Our field carrier has two side frames whose spacing can be changed. I need the front member that joins them and on which the right one slides.

Distances run along the member from the machine's middle, left positive. On the left it is gripped in a square sleeve, 39 mm inside, from 260 to 410, by two M10 screws from above. On the right it passes through a bracket 150 mm long whose centre travels from -455 to -5. The bracket has 24 mm track rollers above and below, spaced for a height of 38.1 mm with 0.2 mm of play on each side. They run in pairs, each 15 mm wide, along the front and rear edges. A hand screw clamps against the front face.

The bending moment is up to 400 N m, bumps included. Mud and rain get everywhere. Quantity: 60 a year.

Sleeve and rollers both call for a straight 38.1 mm square, so the choice left is the wall and the length. Ordinary welded tube may be 0.5 mm over size, though, and the rollers stand only 38.5 mm apart. Each tube is therefore measured before it is sawn, and used only if it is no more than 38.3 mm high, which leaves 0.2 mm for paint and play.

A solid bar would weigh over 13 kg. Square S235 tube with a 2.7 mm wall has a section modulus of about 4,000 mm³, so 400 N m gives 100 MPa, well under the yield of 235 MPa. The rollers run near the front and rear edges, where the upright walls stand under them, so they do not dent the middle of the top wall.

The beam is sawn to 1,185 mm, from -600 to 585. At the widest setting the bracket's end is at -530, which leaves 70 mm of beam beyond it. The left end runs on 175 mm past the sleeve.

There are no holes. Screws grip the beam anywhere along its length, and nothing interrupts the rollers' path.

CAD program (build123d, mm):

```python
"""Front beam. Origin: the middle of its right end, which lies at -600 from the machine's middle; +x points to the left."""

from build123d import *

X, Y, Z = Vector(1, 0, 0), Vector(0, 1, 0), Vector(0, 0, 1)
FOOT = (Align.CENTER, Align.CENTER, Align.MIN)
CORNER = 3.5
BEAM = 38.1
SLEEVE_WALL = 2.7
FRONT_BEAM = (-600, 585)


def bore(at, along, d, depth):
    """A hole in the part being built."""
    with Locations(Plane(at, z_dir=along)):
        Cylinder(d / 2, depth, align=FOOT, mode=Mode.SUBTRACT)


def box_section(w, h, wall, plane):
    with BuildSketch(plane, mode=Mode.PRIVATE) as section:
        RectangleRounded(w, h, max(CORNER, wall + 1))
        RectangleRounded(w - 2 * wall, h - 2 * wall, max(CORNER - wall, 1), mode=Mode.SUBTRACT)
    return section.sketch


ACROSS = {"X": Plane.YZ, "Y": Plane.XZ, "Z": Plane.XY}
WAY = {"X": X, "Y": Y, "Z": Z}
axis = "X"
length = FRONT_BEAM[1] - FRONT_BEAM[0]
w = BEAM
h = BEAM
wall = SLEEVE_WALL
holes = ()

with BuildPart() as tube:
    extrude(box_section(w, h, wall, ACROSS[axis]), length, dir=WAY[axis])
    for hole in holes:
        bore(*hole)

result = tube.part
```
